Please design the lid over the right-hand, cable side of a robot's shoulder. Students will touch it, wipe it and sometimes spill drinks on it. It carries no load beyond a hand leaning on it.

Datum is the shoulder axis, y to the rear, z up. The lid sits on a flat rim, 4 mm wide. The rim's outline is a 73 mm radius about the datum, an upright front edge at y = −41, and a 62 mm radius about (53, −128) that runs down into an upright rear edge. A hollow 65 mm arc joins the two radii at the back. In front, a straight line and a hollow 9 mm arc about (−50, −77) lead from the upper radius into the front edge. At z = −194 lies the turntable, which moves with the lid but must not hold it off its rim.

M3 threads wait behind the rim, 4 mm below the seat, at (0, 67), (−35, −69), (−35, −181), (78, −71) and (109, −166). Cable loops stand about 15 mm above the seat. The lid comes off for service. Yearly need: 200.

Cables 15 mm high need a deep lid. At 22.5 mm deep with a 2 mm roof it leaves 20.5 mm inside, so the loops are not pinched.

A moulded lid would be cheap each, but 200 a year would hardly repay the mould. It is milled from 6061-T6 plate and anodised blue, which stands up to wiping.

A 12 × 12 mm bevel takes away the outer corner where hands would meet it. The inside follows the bevel in three steps, and each step's corner stays 2.5 mm from the slope, measured level. That saves weight with plain flat cutting. The side wall is also 2.5 mm.

The bottom is cut square, without bevel, and closed by a 2 mm wall. It ends 0.3 mm above the turntable, so the lid seats on its rim alone.

Five screws sit in 6.2 mm wells, with 4 mm of metal under each head. The heads are out of the way of sleeves and cloths, and short screws suffice.

CAD program (CadQuery, mm):

```python
"""Shoulder cable cover."""

import math
import cadquery as cq

SHOULDER_HEIGHT = 300
CORNER = 6.5  # inside corners of pockets
CLEARANCE = {3: 3.4, 4: 4.5, 5: 5.5, 6: 6.6, 8: 9}
COUNTERBORE = {3: 6.2, 4: 8, 5: 10, 6: 11, 8: 14}
TABLE_Z = (87, 106)
HEAD_R, HIP, HIP_R = 73, (53, -128), 62
COVER_FRONT = -41
CHEEK_BOTTOM = TABLE_Z[1] - SHOULDER_HEIGHT
CHEEK_X = 72.5
SHOULDER_SPACER_T = 4
SHOULDER_COVER = (CHEEK_X + SHOULDER_SPACER_T, 22.5, 12, 12, [(0, 67), (-35, -69), (-35, -181), (78, -71), (109, -166)])
COVER_WALL = 2
COVER_SEAT = 4
BOSS_R = 5


def contour(*chain):
    """A closed outline, anticlockwise round discs (centre, radius). After each disc stands the radius of the arc to the next: 0 is straight, negative is hollow."""
    discs, joins = [(cq.Vector(*centre), r) for centre, r in chain[::2]], chain[1::2]
    spans = []
    for (a, ra), (b, rb), radius in zip(discs, discs[1:] + discs[:1], joins):
        gap, way = (b - a).Length, (b - a).normalized()
        left = cq.Vector(-way.y, way.x)
        if radius:
            along = ((radius - ra) ** 2 - (radius - rb) ** 2 + gap**2) / (2 * gap)
            centre = a + way * along + left * math.copysign(math.sqrt((radius - ra) ** 2 - along**2), radius)
            out_a, out_b = (a - centre) * (1 / (radius - ra)), (b - centre) * (1 / (radius - rb))
        else:
            lean = (ra - rb) / gap
            out_a = out_b = way * lean - left * math.sqrt(1 - lean**2)
        spans.append((a + out_a * ra, b + out_b * rb, radius))
    path = cq.Workplane("XY").moveTo(spans[0][0].x, spans[0][0].y)
    for (start, end, radius), after in zip(spans, spans[1:] + spans[:1]):
        if radius:
            path = path.tangentArcPoint(end, relative=False)
        else:
            path = path.lineTo(end.x, end.y)
        if (after[0] - end).Length > 1e-6:
            path = path.tangentArcPoint(after[0], relative=False)
    return path.close().val()


def hollow(outline, wall, bosses=(), above=-500.0, below=500.0, corner=CORNER):
    """A pocket inside an outline and between two heights, with bosses left standing and all corners rounded for the cutter."""
    core = (
        cq.Sketch()
        .face(outline.offset2D(-wall - corner)[0])
        .push([(0, (above + below) / 2)])
        .rect(1000, below - above - 2 * corner, mode="i")
        .reset()
    )
    if bosses:
        core = core.push(bosses).circle(BOSS_R + corner, mode="s").reset()
    return core.clean().wires().val().offset2D(corner)[0]


def shoulder_blank():
    """The shoulder cover's outline, run on below the turntable so that its bevel leaves the bottom edge square."""
    low, r = CHEEK_BOTTOM - 25, 25
    return contour(((COVER_FRONT + r, low), r), 0, ((HIP[0] + HIP_R - r, low), r), 0, (HIP, HIP_R), -65, ((0, 0), HEAD_R), 0, ((COVER_FRONT - 9, -77), -9), 0)


def pad(outline, start, end):
    """An outline in y and z, filled from one x to another."""
    return cq.Workplane("YZ", origin=(start, 0, 0)).placeSketch(cq.Sketch().face(outline)).extrude(end - start)


def side_cover(blank, cover, bottom=-500.0):
    """A bevelled cover for the +x side, hollowed in three steps."""
    x, depth, bevel_w, bevel_h, screws = cover
    top = x + depth
    shell = pad(blank, x, top).faces(">X").edges().chamfer(bevel_w, bevel_h)
    shell = shell.cut(cq.Workplane("XY", origin=(0, 0, bottom)).rect(1000, 1000).extrude(-500))
    for share in (0, 0.5):
        pocket = hollow(blank, COVER_WALL + 0.5 + share * bevel_w, screws, bottom + COVER_WALL)
        shell = shell.cut(pad(pocket, x, top - (1 - share) * bevel_h))
    pocket = hollow(blank, math.ceil(bevel_w) + 0.5, (), bottom + COVER_WALL)
    shell = shell.cut(pad(pocket, x, top - COVER_WALL))
    return (
        shell.copyWorkplane(cq.Workplane("YZ", origin=(top, 0, 0)))
        .pushPoints(screws)
        .cboreHole(CLEARANCE[3], COUNTERBORE[3], depth - COVER_SEAT)
    )


piece = side_cover(shoulder_blank(), SHOULDER_COVER, CHEEK_BOTTOM + 0.3)

result = piece.mirror("YZ")
```
